We need 360,000 pivot pins a year for a car door latch, two in each. The pin carries a turning catch piece and ties two steel plates together.

Heights are from the lower plate's outer face, which must stay flush because it bolts to the door. That plate is 3.5 mm thick, with a 6.1 mm hole countersunk at 90° to 8.4 mm on the outside. The upper plate lies from 24 to 26 mm, also with a 6.1 mm hole. A lever sweeps 1.1 mm above it.

The catch piece has an 8.15 mm bore and is 5.6 mm thick over its soft skins, whose own bore is 9 mm. It needs 0.3 mm of end play directly above the lower plate. Above it sits a spring coil of 11.2 mm bore.

The worst load is 6.0 kN sideways at 6.45 mm. Expect damp, grease and 100,000 cycles.

The load sits close to the lower plate. Between the plates' middles it bends the pin with 6.0 kN × 4.7 × 18.55 / 23.25 mm = 22.5 N m. On an 8 mm journal that is 450 MPa; a plain 6 mm pin would see about 1,060 MPa. So I step the pin.

The 8 mm journal is 5.9 mm long, which leaves the 0.3 mm of play. Above it a 10 mm shank, 14.6 mm long, keeps the catch piece down, sets the plates' distance and leaves the coil 0.6 mm all round. The tails are 6 mm. The lower one is swaged into the countersink, flush with the door face. The upper one is set to a head 8.5 mm wide and only 0.7 mm high, so that the lever passes over it.

Cold heading in 23MnB4 suits these steps. Only the journal is induction hardened, as the tails must stay soft enough to swage. The pin is zinc plated and baked.

The model, in CadQuery:

```python
"""Main pin."""

import cadquery as cq

sheet = 2
base_t = 3.5
fork_t = 4
skin = 0.8
run_play = 0.3
deck_z = 24
fork_room = fork_t + 2 * skin + run_play
pin_tail = 6
pin_d = 8
sink = 1.2
edge = 0.4

result = (
    cq.Workplane("XZ")
    .hLine(pin_tail / 2 + sink)
    .lineTo(pin_tail / 2, sink)
    .vLineTo(base_t)
    .hLineTo(pin_d / 2)
    .vLine(fork_room)
    .hLineTo(10 / 2)
    .vLineTo(deck_z)
    .hLineTo(pin_tail / 2)
    .vLine(sheet)
    .hLineTo(8.5 / 2)
    .vLine(0.7)
    .hLineTo(0)
    .close()
    .revolve(360, (0, 0, 0), (0, 1, 0))
    .faces(">Z")
    .edges()
    .fillet(edge)
)
```
